The head of a robot wrist tilts ±120° in a fork 116 mm wide and houses a greased bevel pair that turns the drive toward the tool. The datum is where tilt axis and tool axis cross. On the left, a reducer's output face lies at 35 mm, with a 24 mm spigot, eight M5 threads on a 42 mm circle and, midway between two of them, a slot for a 5 mm dowel 20.5 mm above the axis; its 74 mm body stays with the fork and reaches in to 38.5 mm. On the right, a bearing journal with a 54 mm spigot is bolted on at 55 mm by six M4 screws on a 64 mm circle. In front, at 66 mm, a collar with a 70 mm spigot carries the tool drive on eight M4 screws on a 111 mm circle, four above and four below, 24° apart. The fork's rear wall is 99 mm behind. The head passes 96 N m at peak, in coolant spray. 300 a year.

A hollow body that rides at the end of an arm should be light, and its inside widens behind the openings, where a cutter hardly reaches. It is sand-cast in A356 round one core and heat-treated to T6.

The barrel is 114 mm across with walls of about 10 mm round the gears and 18 mm round the reducer. It is 110 mm wide, so 3 mm are free on each side in the fork. On the left a room of 78 mm lets the reducer's body in, down to a 9 mm wall that bears its output. The eight M5 screws enter that wall from inside, through the journal's 54 mm seat: their heads span 50.5 mm and just pass. At peak each carries 96 / (8 × 0.021) = 570 N.

The 24 and 54 mm seats are bored in one set-up, because reducer and journal share the tilt axis. The front widens to 122 mm for the collar's screws and is cut flat at both sides. Grease goes in at the back and leaves at the top through M8 ports.

The model, in CadQuery:

```python
"""Head. J5 is the tilt axis, along Y, and J6 the tool axis, along X; the trunnion is the bearing journal."""

import math
import cadquery as cq

STOCK = 3  # of sand castings
LEAD_IN = 0.5  # at the mouth of every seat and on turned edges
SMALL_DOWEL = (5, 12)
MARK = (2, 1)  # a drilled zero mark, across and deep: each joint has a pair, which line up at its zero
PITCH = {4: 0.7}
TAP_DRILL = {4: 3.3}
CLEARANCE = {5: 5.5}
DRILL_POINT, JIG_POINT = 140, 118

J5_FACE, J5_BODY_D = 35, 74  # level of the output face
J5_SPIGOT = (24, 4)
HEAD_R, HEAD_Y, HEAD_FRONT, NECK_R, COLLAR_R, HEAD_INSIDE = 57, 55, 66, 49, 61, 26
TRUNNION_D = 54
COLLAR_SPIGOT = 7
COLLAR_SEAT_D = 70


def polar(radius, angle):
    return radius * math.cos(math.radians(angle)), radius * math.sin(math.radians(angle))


COLLAR_BOLTS = [polar(55.5, middle + a) for middle in (90, 270) for a in (-36, -12, 12, 36)]


def point_length(d, angle):
    return d / 2 / math.tan(math.radians(angle / 2))


def seat(d, depth):
    r = d / 2
    return [(0, 0), (r + LEAD_IN, 0), (r, -LEAD_IN), (r, -depth), (0, -depth)]


def tapped(size, depth):
    r, core = size / 2, TAP_DRILL[size] / 2
    drilled = depth + 3 * PITCH[size]
    tip = drilled + point_length(2 * core, DRILL_POINT)
    return [(0, 0), (r, 0), (r, -depth), (core, -depth), (core, -drilled), (0, -tip)]


def reamed(d, depth, on):
    r, core = d / 2, (d - 0.2) / 2
    tip = on + point_length(2 * core, DRILL_POINT)
    return [(0, 0), (r + LEAD_IN, 0), (r, -LEAD_IN), (r, -depth), (core, -depth), (core, -on), (0, -tip)]


def drill(places, profile):
    """Puts a tool with a profile of (radius, level) at each place, on a workplane that looks out of the metal."""
    tool = cq.Workplane("XZ").polyline(profile).close().revolve(360, (0, 0, 0), (0, 1, 0)).val()
    return places.eachpoint(lambda place: tool.moved(place), True)


def head_casting():
    """The outside of the head as it is cast."""
    front = HEAD_FRONT + STOCK
    neck = (
        cq.Workplane("XY")
        .polyline([(0, 0), (0, NECK_R), (43, NECK_R), (54, COLLAR_R), (front, COLLAR_R), (front, 0)])
        .close()
        .revolve(360, (0, 0, 0), (1, 0, 0))
        .edges(cq.selectors.NearestToPointSelector((43, 0, 0)))
        .fillet(10)
        .edges(cq.selectors.NearestToPointSelector((54, 0, 0)))
        .fillet(4)
    )
    return cq.Workplane("XZ").circle(HEAD_R).extrude(HEAD_Y + STOCK, both=True).union(neck)


def head_room():
    """The room of the bevel gears, open toward the trunnion and the J6 reducer."""
    r, right, left = HEAD_R - 10, 14 - HEAD_Y, HEAD_INSIDE - STOCK
    throat, mouth = left - 1, COLLAR_SEAT_D / 2 - 4
    passage = (
        cq.Workplane("XY")
        .polyline([(0, 0), (0, throat), (38, throat), (50, mouth), (HEAD_FRONT + 5, mouth), (HEAD_FRONT + 5, 0)])
        .close()
        .revolve(360, (0, 0, 0), (1, 0, 0))
    )
    return (
        cq.Workplane("XZ", origin=(0, left, 0))
        .circle(r)
        .extrude(left - right)
        .edges("%CIRCLE")
        .fillet(8)
        .union(passage)
    )


# the casting, faced at the front and on both sides
head = (
    head_casting()
    .cut(head_room())
    .intersect(cq.Workplane("XY").box(200, 2 * HEAD_Y, 200).translate((HEAD_FRONT - 100, 0, 0)))
)

# J5 reducer
output_depth = J5_FACE - HEAD_INSIDE
output_face = cq.Workplane("XZ", origin=(0, J5_FACE, 0))
head = (
    head
    .cut(cq.Workplane("XZ", origin=(0, HEAD_Y, 0)).circle(J5_BODY_D / 2 + 2).extrude(HEAD_Y - J5_FACE))
    .cut(drill(cq.Workplane("ZX", origin=(0, J5_FACE, 0)), seat(J5_SPIGOT[0], output_depth)))
    .cut(cq.Workplane("XZ", origin=(0, HEAD_INSIDE, 0)).circle(53 / 2).extrude(STOCK))
    .cut(output_face.polarArray(21, 22.5, 360, 8).circle(CLEARANCE[5] / 2).extrude(output_depth))
    .cut(drill(cq.Workplane("ZX", origin=(0, J5_FACE, 20.5)), reamed(SMALL_DOWEL[0], 7, output_depth + 0.5)))
)

# trunnion
trunnion_face = cq.Workplane("XZ", origin=(0, -HEAD_Y, 0))
head = (
    head
    .cut(drill(trunnion_face, seat(TRUNNION_D, 16)))
    .cut(drill(trunnion_face.polarArray(32, 30, 360, 6), tapped(4, 9)))
)

# collar
collar_face = cq.Workplane("YZ", origin=(HEAD_FRONT, 0, 0))
head = (
    head
    .cut(drill(collar_face, seat(COLLAR_SEAT_D, COLLAR_SPIGOT + 1)))
    .cut(drill(collar_face.pushPoints(COLLAR_BOLTS), tapped(4, 9.5)))
)

# grease
plug_face = cq.Workplane("YZ", origin=(-HEAD_R, 0, 0))
head = head.cut(plug_face.circle(8 / 2).extrude(11)).cut(plug_face.circle(16 / 2).extrude(2))

# old grease and air leave here
head = head.cut(cq.Workplane("XY", origin=(0, -15, HEAD_R)).circle(8 / 2).extrude(-11))

# zero mark
mark_d, mark_depth = MARK
mark = [(0, 1), (mark_d / 2, 1), (mark_d / 2, -mark_depth), (0, -mark_depth - point_length(mark_d, JIG_POINT))]
head = head.cut(drill(cq.Workplane("XY", origin=(0, HEAD_Y - 5, HEAD_R)), mark))

result = head
```
